- Floor of a robot's cage, under a bare computer board. Datum: middle of the cage; x right, y forward; sizes in mm.
- It rests on two side rails with ledges 22.2 wide and 254 apart, with M4 holes at (±138.4, ±150). The walls round it are 298.4 x 457.2 apart.
- In each corner, nuts 8.7 across stand 2 proud of the walls, at x ±142.9 on the end walls and y ±216 on the side walls.
- Computer, 0.6 kg, on M3 standoffs: (18.84, -41.35), (-4.02, -198.83), (-136.1, -41.35), (-136.1, -198.83). The last two are over the left ledge, which has 7 mm holes there for the screw heads under the floor.
- Disk: M3 on 61.72 x 76.6 round (-30, -120). USB hub: M3 at (119, 12) and (119, 56).
- Leads pass in 20 mm grommets for a 3 mm panel at (112, -180) and (-45, 110).
- A socket bracket, 18.4 wide, stands on the front rail at x -35, from y 194 forward. Plugs push it with 35 N, which must not reach the floor.
- Five a year.

Live boards stand close above this sheet, so it should insulate. Acrylic does, and a laser cuts the outline and all 16 round holes in one go with no tooling. The grommets ask for 3 mm.

About half the computer's weight, 3 N, lands near the middle of the 254 mm span. On a strip as wide as the board, that bends the sheet by just under 1 mm. Big plugs are better pushed in with a hand under the floor.

The sheet is 297 x 455 mm, which leaves 0.7 mm at each side and 1.1 mm at each end. Since the nuts stand 2 mm out of the walls, each corner has a 20 x 20 mm notch. A slot 24.4 mm wide, open to the front, leaves 3 mm round the socket bracket, so its load goes into the rail.

Acrylic cracks from sharp inside corners, so every corner of the outline has a 1.5 mm radius. The screws pass through clearance holes, and no thread is cut in the sheet.

CAD program (CadQuery, mm):

```python
"""Floor."""

import cadquery as cq

SHORT_RAIL = 304.8
FLAT_GAUGE = 14  # hole line that leaves a nut room inside the angle
CLEAR = {2.2: 2.7, 2.9: 3.4, 3: 3.4, 4: 4.5, 5: 5.5, 6: 6.6}  # clearance holes
FLOOR_T = 3
FLOOR_SCREW = (SHORT_RAIL / 2 - FLAT_GAUGE, 150)
FLOOR_SIZE, FLOOR_NOTCH, BRACKET_GAP = (297, 455), 20, 3
FLOOR_WAYS, FLOOR_WAY_D = [(112, -180), (-45, 110)], 20  # for the leads
ITX_AT = (29, -205)
ITX_HOLES = [(-10.16, 163.65), (-33.02, 6.17), (-165.1, 163.65), (-165.1, 6.17)]  # Mini-ITX pattern
ITX_SCREWS = [(ITX_AT[0] + x, ITX_AT[1] + y) for x, y in ITX_HOLES]
DISK_AT, DISK_HOLES = (-30, -120), (61.72, 76.6)  # 2.5 inch drive pattern; its screws go in from below
USB_HUB_AT = (119, 34)
USB_HUB_SCREW = 22
BRACKET_AT = (-35, 194)
BRACKET_W = 18.4
BRACKET_FOOT = 34
BOTH = (-1, 1)


def grid(size, centre=(0, 0)):
    return [(centre[0] + i * size[0] / 2, centre[1] + j * size[1] / 2) for j in BOTH for i in BOTH]


FLOOR_SCREWS = grid((2 * FLOOR_SCREW[0], 2 * FLOOR_SCREW[1]))
DISK_SCREWS = grid(DISK_HOLES, DISK_AT)
HUB_SCREWS = [(USB_HUB_AT[0], USB_HUB_AT[1] + s * USB_HUB_SCREW) for s in BOTH]
SHEET_CORNER = 1.5

floor = (
    cq.Workplane("XY")
    .rect(*FLOOR_SIZE)
    .extrude(FLOOR_T)
    .pushPoints(grid(FLOOR_SIZE))  # room for the corner nuts
    .rect(2 * FLOOR_NOTCH, 2 * FLOOR_NOTCH)
    .cutBlind(FLOOR_T)
    # the port bracket stands clear of the acrylic
    .pushPoints([(BRACKET_AT[0], BRACKET_AT[1] - BRACKET_GAP + BRACKET_FOOT)])
    .rect(BRACKET_W + 2 * BRACKET_GAP, 2 * BRACKET_FOOT)
    .cutBlind(FLOOR_T)
    .edges("|Z")
    .fillet(SHEET_CORNER)
)

result = (
    cq.Workplane("XY")
    .add(floor)
    .pushPoints(FLOOR_WAYS)
    .circle(FLOOR_WAY_D / 2)
    .cutBlind(FLOOR_T)
    .pushPoints(FLOOR_SCREWS)
    .circle(CLEAR[4] / 2)
    .cutBlind(FLOOR_T)
    .pushPoints(DISK_SCREWS + HUB_SCREWS + ITX_SCREWS)
    .circle(CLEAR[3] / 2)
    .cutBlind(FLOOR_T)
)
```
